Design the pinion for a servo motor that turns a robot about its waist. Measure everything from the shaft's free end. The shaft is 22 mm in diameter and 55 mm long; its 6 mm wide key runs from 3 to 43 mm and stands 2.5 mm out. The motor's spigot begins at 50 mm. The mating wheel has 94 teeth of module 2 with a 20° pressure angle, lies from 2 to 18 mm, and runs at a centre distance of 121 mm. The housing's floor is 3 mm past the shaft's end.

The pinion goes in with the motor, through a 64 mm bore. It passes up to 19 N m, reversing all day at up to 3,000 rpm, in grease. Gear teeth cannot be ground here. Yearly need: 300.

With 94 teeth on the wheel, 121 mm of centre distance leaves 27 for the pinion. It is 58 mm over the tips, so it passes the 64 mm bore with 3 mm all round.

The teeth are 20 mm long and overlap the wheel by 2 mm at each end, so a small error in height costs no contact. Above them a 40 mm hub runs on to 45 mm, which covers the whole key and stops 5 mm short of the motor's spigot. An M6 set screw at 35 mm presses on the key, clear of the wheel, and keeps the pinion from creeping along the shaft.

The tooth load is 19 / 0.027 = 700 N, which is light, but the drive reverses constantly, so I case-harden the hobbed teeth in 16MnCr5. They are cut 0.12 mm thin for the distortion. Only the bore is ground.

The model, in build123d:

```python
"""Waist pinion."""

import math
from typing import NamedTuple
from build123d import *

PITCH = {3: 0.5, 4: 0.7, 5: 0.8, 6: 1, 8: 1.25, 10: 1.5, 12: 1.75, 16: 2}
STOCK = 3  # the tool that cuts a seat starts twice this far above its plane
LEAD = 0.8  # lead-in chamfer of seats, spigots and shaft ends
POINT = 0.3  # length of a drill's point, in diameters


class Holes(NamedTuple):
    """A pattern of holes that go down from a plane. kind: drill, tap or ream; head: a counterbore (d, depth) or a countersink (d,); gallery: how deep the core drill runs on."""

    plane: Plane
    spots: list
    d: float
    depth: float
    kind: str = "drill"
    through: bool = False
    head: tuple = ()
    fine: float = 0
    gallery: float = 0

    @property
    def pitch(self):
        return self.fine or PITCH[self.d]

    @property
    def core(self):
        return round(self.d - self.pitch + 0.001, 1) if self.kind == "tap" else round(self.d - 0.2, 1) if self.kind == "ream" else self.d

    @property
    def drilled(self):
        return self.gallery or self.depth + (2 * self.pitch if self.kind == "tap" else 1.5 if self.kind == "ream" else 0)

    def places(self, lift=0):
        return [self.plane.location * Pos(x, y, lift) for x, y in self.spots]


class Seat(NamedTuple):
    """A stepped bore that goes down from a plane: (diameter, depth) of each step."""

    plane: Plane
    steps: list


def top(z, x=0, y=0):
    return Plane((x, y, z), (1, 0, 0), (0, 0, 1))


def polar(r, angle):
    return r * math.cos(math.radians(angle)), r * math.sin(math.radians(angle))


CENTRE = [(0, 0)]


class Frame(NamedTuple):
    """A servo motor's flange and shaft."""

    side: float
    flange: float
    spigot: float
    spigot_h: float
    pcd: float
    screw: int
    shaft: float
    shaft_l: float
    brake_l: float
    encoder_l: float
    key_l: float


FRAME_130 = Frame(130, 12, 110, 5, 145, 8, 22, 55, 48, 34, 40)  # 130 servo frame: Ø110 spigot, 4 M8 on Ø145
KEY_W = 6
MODULE = 2
PINION_TEETH = 27
BACKLASH = 0.12
PINION_T, PINION_L, PINION_HUB, KEYWAY = 20, 45, 40, 2.8
PINION_TAP = Holes(Plane((PINION_HUB / 2, 0, 35), (0, 1, 0), (1, 0, 0)), CENTRE, 6, 9, "tap", True)


def rounded_polygon(points):
    """A closed outline through points (x, y), or (x, y, r) for a rounded corner."""
    stops = []
    for before, here, after in zip(points[-1:] + points[:-1], points, points[1:] + points[:1]):
        corner = Vector(here[:2])
        if len(here) == 2:
            stops.append((corner, corner, None))
            continue
        back, on = (Vector(before[:2]) - corner).normalized(), (Vector(after[:2]) - corner).normalized()
        half = math.acos(back.dot(on)) / 2
        a, b = corner + back * (here[2] / math.tan(half)), corner + on * (here[2] / math.tan(half))
        stops.append((a, b, Edge.make_three_point_arc(a, corner + (back + on).normalized() * (here[2] / math.sin(half) - here[2]), b)))
    return Wire([edge for (_, b, bend), (a, _, _) in zip(stops, stops[1:] + stops[:1]) for edge in (bend, Edge.make_line(b, a)) if edge])


def spun(profile, plane=Plane.XY):
    """A profile of (r, z) turned about the plane's z."""
    return plane * Solid.revolve(Plane.XZ * Face(rounded_polygon(profile)), 360, Axis.Z)


def cut_holes(*patterns):
    for holes in patterns:
        r, core, above = holes.d / 2, holes.core / 2, 1.5
        mouth = [(r, above)]
        if len(holes.head) == 2:
            mouth = [(holes.head[0] / 2, above), (holes.head[0] / 2, -holes.head[1]), (r, -holes.head[1])]
        elif holes.head:
            mouth = [(holes.head[0] / 2 + above, above), (r, r - holes.head[0] / 2)]
        if holes.through:
            foot = [(r, -holes.depth - 0.5), (0, -holes.depth - 0.5)]
        else:
            foot = [(r, -holes.depth), *([(core, -holes.depth), (core, -holes.drilled)] if core < r else []), (0, -holes.drilled - POINT * holes.core)]
        tool = spun([(0, above), *mouth, *foot])
        add([place * tool for place in holes.places()], mode=Mode.SUBTRACT)


def cut_seats(*seats):
    for seat in seats:
        profile, level = [(0, 2 * STOCK), (seat.steps[0][0] / 2 + LEAD, 2 * STOCK)], 0
        for d, depth in seat.steps:
            profile += [(d / 2 + LEAD, -level), (d / 2, -level - LEAD), (d / 2, -depth)]
            level = depth
        add(spun([*profile, (0, -level)], seat.plane), mode=Mode.SUBTRACT)


def gear_outline(teeth):
    """An involute spur gear, 20 degrees, with a tooth on +x."""
    pitch = MODULE * teeth / 2
    base, tip, root = pitch * math.cos(math.radians(20)), pitch + MODULE, pitch - 1.25 * MODULE
    involute = lambda r: math.tan(angle := math.acos(min(base / r, 1))) - angle
    half = lambda r: math.degrees((math.pi * MODULE / 2 - BACKLASH) / (2 * pitch) + involute(pitch) - involute(r))
    foot, edges = max(base, root + 0.3 * MODULE), []
    for k in range(teeth):
        at = lambda r, side, step=0: Vector(*polar(r, 360 * (k + step) / teeth + side * half(r)))
        edges += [Edge.make_three_point_arc(at(foot, -1), at(pitch, -1), at(tip, -1)), Edge.make_line(at(tip, -1), at(tip, 1))]
        edges += [Edge.make_three_point_arc(at(tip, 1), at(pitch, 1), at(foot, 1)), Edge.make_three_point_arc(at(foot, 1), at(root, 0, 0.5), at(foot, -1, 1))]
    return Face(Wire(edges))


def broken(points, c=0.5):
    """A profile of (r, z) in which each point (r, z, True) is chamfered."""
    out = []
    for before, here, after in zip(points[-1:] + points[:-1], points, points[1:] + points[:1]):
        corner = Vector(here[:2])
        out += [tuple(corner + (Vector(to[:2]) - corner).normalized() * c)[:2] for to in (before, after)] if len(here) == 3 else [here]
    return out


def cut_keyway(shaft, z0, z1):
    with BuildPart(mode=Mode.PRIVATE) as slot:
        with Locations((0, 0, z0)):
            Box(shaft / 2 + KEYWAY, KEY_W, z1 - z0, align=(Align.MIN, Align.CENTER, Align.MIN))
    add(slot.part, mode=Mode.SUBTRACT)


with BuildPart() as part:
    extrude(gear_outline(PINION_TEETH), PINION_T)
    add(spun(broken([(0, PINION_T), (PINION_HUB / 2, PINION_T), (PINION_HUB / 2, PINION_L, True), (0, PINION_L)])))
    cut_seats(Seat(top(PINION_L), [(FRAME_130.shaft, PINION_L + 1)]))
    cut_keyway(FRAME_130.shaft, 0, PINION_L)
    cut_holes(PINION_TAP)

result = part.part
```
